At the end of a robot arm, this part hangs on the wrist's pitch joint and carries the drive that turns the tool. Pitch axis y and tool axis z cross at the origin.

The pitch joint's output face is at y = 46 and looks towards −y: pilot 24 mm, eight M3 on a 42 mm circle, 15° either side of the x and z axes, a 3 mm dowel at x = −21. The tool drive's 56 mm barrel goes in from above until its 72 mm flange seats at z = 34, held by eight M3 on a 65 mm circle. At 113° of pitch either way the part must strike fixed pads. Their faces stand 49° either side of −z at mid-travel, at radius 29 to 36 mm, and begin 6 mm behind the output face. A cover, 58.5 mm in inner radius, is screwed on with an M3 at (−36.5, 0, 29); round the pitch axis it is open towards +y, with a bore of 38.5 mm radius. Torque reaches 37 N m about any axis; 100 pieces a year.

Everything has to fit in a small ball, so I put a ring and a cheek at right angles and mill them as one piece of 6061-T6, in four set-ups: from above, from below, from the cheek's outer side, and from −x for the cover's thread.

The ring is 10 mm deep and 73 mm across, and seats the tool drive by its barrel and flange. The cheek, 7 mm thick, bolts to the pitch joint's output. A tab 36 mm wide and 9 mm thick joins them. The weakest section is the cheek just below the tab, where two screw holes leave about 30 mm of width: 37 N m bending it across its thickness gives 37,000/(30 × 7²/6) = 151 MPa, a little over half of this alloy's yield strength.

The stop is a lug on the cheek's outer side, milled with it, which saves screws where there is no room for them. To meet the pads at 113° it spans 180 − 113 − 49 = 18° each side of the top. It reaches 13 mm past the output face, so it overlaps the pads by 7 mm.

CAD program (build123d, mm):

```python
"""Wrist housing."""

import math
from functools import cache
from typing import NamedTuple
from build123d import *

WRIST_FACE = 46
FLANGE_FACE = 68
WRIST_HUB_R = 41
DRIVE_BOARD_POST = 8
OUTPUT_ANGLES = (15, 75, 105, 165, 195, 255, 285, 345)
READER_H = 1.5
READ_GAP = 0.8
RING_T = 1.8
HUB_LIP = (0.8, 1.2)
FLOAT = 0.3
CLIP_PLAY = 0.15
NOSE_FLAT = 1
FIT = 0.04
PRESS = 0.01
DOWEL_PLAY = 0.1
PLATE_T = 2
PLATE_IN = 3
PLATE_OUT = 4
OVERRUN = 3
STOP_PAD = (7, 2, 8)


class Ball(NamedTuple):
    """The shell round a double joint: a ball, a neck along z and a collar along y."""
    r: float
    neck_end: tuple  # radius, z
    neck_root: tuple
    blend: float
    collar: tuple  # radius, y
    front_screws: tuple  # z of each
    rear_screws: tuple  # (y, z) of each
    anchors: tuple  # (radius, y, z, axis) of the housing's rings that it is screwed to
    lip: float = 0
    seam: tuple = ()  # radius and z of the floor of a fine groove round the ball


class DriveBoard(NamedTuple):
    """One size of drive board."""
    name: str
    d: float
    flat: float  # where it is cut back for the outer plug
    phases: tuple  # x and pitch of the plated holes for the motor's leads
    ties: int

    @property
    def phase_spots(self):
        return [(self.phases[0], k * self.phases[1]) for k in (1, 0, -1)]


SMALL_BOARD = DriveBoard("Drive board", 55, 23.5, (24.5, 3.4), 1)


class Clip(NamedTuple):
    """A shaft circlip to DIN 471, and its groove."""
    d: int
    t: float
    groove: tuple  # diameter, width, and the collar between it and the shaft's end
    lug: float  # height of the lugs, across the ring
    back: float  # the ring's width opposite the gap
    hole: float  # for the pliers
    grams: float

    @property
    def room(self):
        """The radius that it needs to be spread."""
        return round(self.groove[0] / 2 + self.lug + 1.2, 1)

    @property
    def depth(self):
        """From the shaft's end to what it holds."""
        return self.groove[2] + self.t + CLIP_PLAY


CLIPS = {clip.d: clip for clip in (Clip(16, 1, (15.2, 1.1, 1.2), 3.7, 2.2, 1.7, 0.7), Clip(20, 1.2, (19, 1.3, 1.5), 4, 2.6, 2, 1.3),
                                   Clip(24, 1.2, (22.9, 1.3, 1.7), 4.4, 3, 2, 1.8), Clip(28, 1.5, (26.6, 1.6, 2.1), 4.7, 3.2, 2, 2.9))}


class Drive(NamedTuple):
    """One size of joint cartridge. Its output face is z = 0."""
    size: int
    ratio: int
    pitch_d: float
    length: float  # of the reducer
    body_d: float
    flange: tuple  # diameter, thickness, bolt circle, screws, thread, screw length
    output: tuple  # diameter, thickness, bolt circle, thread, screw length, pilot
    seat_t: float  # the motor housing's flange
    barrel_d: float
    motor: tuple  # outside, stack, length over the windings, air gap diameter, rotor bore, rim
    bearing: tuple
    shaft_bore: float
    tube: tuple
    brake: tuple  # diameter, length, bolt circle
    lead_r: float
    card: DriveBoard
    clip: Clip  # on the shaft's nose, in front of the wave generator
    tube_bearing: tuple
    own_screws: tuple  # the three M3 that hold the cartridge together: their angle to each side of the first, and their length

    @property
    def joint_face(self):
        """The motor housing's front."""
        return -self.length - PLATE_T

    @property
    def seat(self):
        return self.joint_face - self.seat_t

    @property
    def own_heads(self):
        return self.seat + 0.5 + self.own_screws[1]

    @property
    def stack_top(self):
        return -self.length - PLATE_IN - 1 - (self.motor[2] - self.motor[1]) / 2

    @property
    def floor(self):
        return -self.length - PLATE_IN - 2 - self.motor[2]

    @property
    def back(self):
        return self.floor - self.bearing[2]

    @property
    def brake_back(self):
        return self.back - self.brake[1]

    @property
    def board(self):
        return self.brake_back - DRIVE_BOARD_POST

    @property
    def track(self):
        """The face of both encoder rings."""
        return self.board + READER_H + READ_GAP

    @property
    def hub_back(self):
        return self.track + RING_T + 2 * FLOAT

    @property
    def tube_bearing_z(self):
        return self.hub_back + HUB_LIP[1]

    @property
    def shaft_end(self):
        return self.tube_bearing_z + self.tube_bearing[2] + FLOAT

    @property
    def tube_end(self):
        return self.track + READ_GAP

    @property
    def journal_d(self):
        return self.tube_bearing[0] - PRESS

    @property
    def plate_d(self):
        return self.motor[0] + 2

    @property
    def seat_d(self):
        return self.bearing[0] + PRESS

    @property
    def nose_d(self):
        return self.clip.d + PRESS

    @property
    def nose_flat(self):
        return self.clip.d / 2 - NOSE_FLAT

    @property
    def stub_d(self):
        return self.bearing[0] - 0.5

    @property
    def flat(self):
        return self.stub_d / 2 - 0.6

    @property
    def wave(self):
        """Front and back of the wave generator."""
        return PLATE_OUT + self.bearing[2] + 3 - self.length, PLATE_OUT + 0.5 - self.length

    @property
    def grip(self):
        """The thickness that the output screws pass through."""
        return {6: 12, 5: 9, 3: 7}[self.output[3]]


class Stop(NamedTuple):
    """The end stops of a pitch axis: a lug on the link meets the padded ends of a sector on the reducer's flange."""
    drive: Drive
    swing: float  # the axis's range, each way
    height: float
    lug: tuple  # half angle, height, outer radius
    screw_l: int  # of the flange screws that also hold the sector
    lug_fixing: tuple = (0, 0, 0)  # screws, degrees between them, their length

    @property
    def lug_screws(self):
        count, pitch, _ = self.lug_fixing
        return on_circle(self.radii[0] + self.lug[2], [90 + (k - (count - 1) / 2) * pitch for k in range(count)])

    @property
    def half(self):
        return 180 - self.swing - OVERRUN - self.lug[0] - round(math.degrees(2 * STOP_PAD[1] / self.drive.flange[2]), 1)

    @property
    def radii(self):
        return self.drive.body_d / 2 + 0.5, self.drive.flange[2] - self.drive.body_d / 2 - 0.5

    @property
    def screws(self):
        return [p for p in flange_spots(self.drive) if abs(math.degrees(math.atan2(p[1], p[0])) % 360 - 270) < self.half]


SMALL = Drive(17, 100, 43, 28, 57, (72, 7, 65, 8, 3, 20), (50, 7, 42, 3, 12, 24), 4, 56, (50, 14, 22, 35, 26, 1.6), (17, 26, 5), 12, (11, 8), (54, 12, 43), 21, SMALL_BOARD,
              CLIPS[16], (10, 15, 4), (135, 8))
WRIST_STOP = Stop(SMALL, 110, 15, (18, 13, 32.5), 35)
WRIST_RING_Z, WRIST_TAB, SMALL_RING_R = (24, FLANGE_FACE + SMALL.seat), (18, 33), 36.5
WRIST_BALL = Ball(61, (42, 70), (43, 30), 15, (WRIST_HUB_R, WRIST_FACE + 1), (57, 23, -17), ((35.5, 57), (12, -53)), ((SMALL_RING_R, 0, 29, "z"),), 32.5)
PITCH = {2.5: 0.45, 3: 0.5, 4: 0.7, 5: 0.8, 6: 1, 8: 1.25, 10: 1.5}
CLEAR = {2.5: 2.7, 3: 3.4, 4: 4.5, 5: 5.5, 6: 6.6, 8: 9, 10: 11}
ON_FLOOR = (Align.CENTER, Align.CENTER, Align.MIN)
HANGING = (Align.CENTER, Align.CENTER, Align.MAX)


def outline(points, plane=Plane.XY):
    """A closed sketch through (x, y) or (x, y, r): r rounds that corner, and a negative r chamfers it."""
    spots, corners = [Vector(p[0], p[1]) for p in points], []
    for k, here in enumerate(spots):
        r = points[k][2] if len(points[k]) > 2 else 0
        back, on = (spots[k - 1] - here).normalized(), (spots[(k + 1) % len(spots)] - here).normalized()
        half = math.radians(back.get_angle(on)) / 2
        cut = r / math.tan(half) if r > 0 else -r
        crown = here + (back + on).normalized() * (r / math.sin(half) - r) if r > 0 else None
        corners.append((here + back * cut, crown, here + on * cut))
    edges = []
    for (start, crown, end), following in zip(corners, corners[1:] + corners[:1]):
        if crown is not None:
            edges.append(Edge.make_three_point_arc(start, crown, end))
        elif (end - start).length > 1e-6:
            edges.append(Edge.make_line(start, end))
        if (following[0] - end).length > 1e-6:
            edges.append(Edge.make_line(end, following[0]))
    face = Face(Wire(edges))
    return plane * (face if face.normal_at().Z > 0 else -face)


def on_circle(d, angles):
    return [(d / 2 * math.cos(math.radians(a)), d / 2 * math.sin(math.radians(a))) for a in angles]


def facing(at, way, across=None):
    """A place whose z points that way."""
    return Plane(at, across or ((0, 1, 0) if way[0] else (1, 0, 0)), way).location


def holes(points, d, depth=None, at=Location()):
    """Holes into the face at that place: right through, or so deep."""
    with Locations(*(at * Pos(*p) for p in points)):
        Cylinder(d / 2, depth, align=HANGING, mode=Mode.SUBTRACT) if depth else Hole(d / 2)


def tapped(points, d, depth, at=Location()):
    """Blind threads, drilled three pitches deeper."""
    holes(points, d, depth, at)
    holes(points, round(d - PITCH[d], 1), depth + 3 * PITCH[d], at)


def flange_spots(s):
    return on_circle(s.flange[2], [(k + 0.5) * 360 / s.flange[3] for k in range(s.flange[3])])


def output_spots(s):
    return on_circle(s.output[2], OUTPUT_ANGLES)


def dowel_spot(s):
    return [(-s.output[2] / 2, 0)]


def seat_for(s, at, depth):
    """The bore that takes a cartridge whose output face lies at that place."""
    seat = at * Pos(0, 0, s.seat)
    holes([(0, 0)], s.barrel_d + FIT, depth, seat)
    lead_in(s.barrel_d + FIT, seat)


def lead_in(d, at, size=0.5):
    with Locations(at):
        Cone(d / 2, d / 2 + size, size, align=HANGING, mode=Mode.SUBTRACT)


def bolted_to(s, at):
    """The pilot bore, screw holes and dowel hole by which a link sits on an output face."""
    into = at * Rot(180, 0, 0)
    holes([(0, 0)], s.output[5] + FIT, s.grip, into)
    lead_in(s.output[5] + FIT, into)
    holes(output_spots(s), CLEAR[s.output[3]], s.grip, into)
    holes(dowel_spot(s), s.output[3] + DOWEL_PLAY, s.grip, into)


WRIST_AT = facing((0, WRIST_FACE, 0), (0, -1, 0))
FLANGE_AT = facing((0, 0, FLANGE_FACE), (0, 0, 1))


def ring_piece(inner, outer, angle, half):
    with BuildSketch() as piece:
        Circle(outer)
        Circle(inner, mode=Mode.SUBTRACT)
        add(outline([(0, 0), *on_circle(4 * outer, [angle + k * half for k in (-1, 0, 1)])]), mode=Mode.INTERSECT)
    return piece.sketch


def stop_lug(stop):
    return ring_piece(stop.radii[0], stop.lug[2], 90, stop.lug[0])


def anchor_place(anchor):
    radius, y, z, _ = anchor
    return facing((-radius, y, z), (-1, 0, 0))


def keyhole(r, half, end, blend=10):
    """A ring's outline with a straight leg of that half width, which ends at y = end."""
    with BuildSketch() as shape:
        Circle(r)
        with Locations((0, end / 2)):
            Rectangle(2 * half, abs(end))
        fillet([v for v in shape.vertices() if abs(abs(v.X) - half) < 0.01 and abs(math.hypot(v.X, v.Y) - r) < 0.01], blend)
    return shape.sketch


def wrist_cheek():
    """The outline of the cheek that sits on the wrist pitch's output."""
    r, (half, top) = SMALL.output[0] / 2 + 1, WRIST_TAB
    return outline([(r, -r, r), (r, 9, 10), (half, 21, 8), (half, top), (-half, top), (-half, 21, 8), (-r, 9, 10), (-r, -r, r)])


@cache
def make_wrist_housing():
    """Sits on the wrist pitch's output, and holds the flange roll's cartridge."""
    s, (z0, z1), (half, top) = SMALL, WRIST_RING_Z, WRIST_TAB
    with BuildPart() as housing:
        with Locations((0, 0, z0)):
            Cylinder(SMALL_RING_R, z1 - z0, align=ON_FLOOR)
        extrude(Plane.XY.offset(z0) * keyhole(SMALL_RING_R, half, WRIST_FACE, 7), top - z0)
        extrude(Plane.XZ.offset(-WRIST_FACE) * wrist_cheek(), s.grip)
        seat_for(s, FLANGE_AT, z1 - z0)
        holes(flange_spots(s), s.flange[4], z1 - z0, FLANGE_AT * Pos(0, 0, s.seat))
        bolted_to(s, WRIST_AT)
        extrude(WRIST_AT * stop_lug(WRIST_STOP), -WRIST_STOP.lug[1])
        tapped([(0, 0)], 3, 6.5, anchor_place(WRIST_BALL.anchors[0]))
    return housing.part


result = make_wrist_housing()
```
